Each stator slot of our generator holds two layers of wire, one behind the other, always of different phases with 415 V between them. Please design what keeps them apart. With 48 slots a machine, that's 24,000 a year.

The core is 460 mm long. Radii are from the shaft axis. The slot is lined with paper; inside it, the width grows evenly from 12.7 mm at radius 200.5 mm to 17.7 mm at 238 mm. The outer layer of wire goes in first and fills the slot from its floor in to about 221 mm. The inner layer is then pressed in on top, from the bore.

Beyond each end of the core the coils run straight for 12 mm, then slant away to the side. From 13 mm on, a band of insulation lies between the layers, at radius 221.6 to 222 mm. Your part must overlap it by at least 10 mm. The winding runs at up to 180 °C and is soaked in resin.

A flat strip would part the layers in the middle, but single wires could work past its edges as the inner layer is pressed in. I therefore make it a shallow cap over the outer layer. Its back lies at radius 221 mm and fills the lined slot, 15.4 mm wide. Two legs, 5 mm deep, point to the slot's floor and lie against the liner. Wire pressed in from the bore pushes the cap down more firmly.

The capped part is 484 mm long, so it ends 12 mm outside the core, where the coils begin to slant and legs would be in their way. From there only a flat tongue, 13.8 mm wide, runs on to 24 mm. It overlaps the band between the end turns by 11 mm.

The material is aramid paper of 0.4 mm, which stands 180 °C, takes up resin and costs little room. It is cut flat with its tongues, and the legs are creased hot so that they stay folded.

CAD program (build123d, mm):

```python
"""Slot separator."""

from build123d import *

CORE_L = 460
SLOT_R0 = 200.5
SLOT_R1 = 238
SLOT_W0 = 13.5
SLOT_W1 = 18.5
LINER_T = 0.4
SEPARATOR_R = 221
SEPARATOR_T = 0.4
SEPARATOR_LEG = 5
SEPARATOR_OUT = 24
STRAIGHT_L = 12


def section(points, plane=Plane.XZ):
    """A closed outline of (u, v) or (u, v, corner radius); on the usual plane it is a half section (r, z)."""
    with BuildSketch(plane) as s:
        with BuildLine():
            Polyline([p[:2] for p in points], close=True)
        make_face()
        for u, v, r in (p for p in points if len(p) == 3):
            fillet(s.vertices().sort_by_distance((u, v, 0))[0], r)
    return s.sketch


def slot_half(r, inset=0):
    """Half the slot's width at that radius, drawn in by inset."""
    return (SLOT_W0 + (SLOT_W1 - SLOT_W0) * (r - SLOT_R0) / (SLOT_R1 - SLOT_R0)) / 2 - inset


def separator_line(inset=0):
    """So far within the separator's outer face, from the edge of one leg to that of the other."""
    back, edge = SEPARATOR_R + inset, SEPARATOR_R + SEPARATOR_LEG
    half = [(edge, slot_half(edge, LINER_T + inset)), (back, slot_half(back, LINER_T + inset), 2 * SEPARATOR_T - inset)]
    return half + [(r, -v, *fold) for r, v, *fold in half[::-1]]


def separator_tongue_w():
    return round(2 * slot_half(SEPARATOR_R, LINER_T + 2 * SEPARATOR_T), 1)


with BuildPart() as p:
    extrude(section(separator_line() + separator_line(SEPARATOR_T)[::-1], Plane.XY.offset(-STRAIGHT_L)), CORE_L + 2 * STRAIGHT_L, dir=(0, 0, 1))
    with Locations((SEPARATOR_R, 0, -SEPARATOR_OUT)):
        Box(SEPARATOR_T, separator_tongue_w(), CORE_L + 2 * SEPARATOR_OUT, align=(Align.MIN, Align.CENTER, Align.MIN))

result = p.part
```
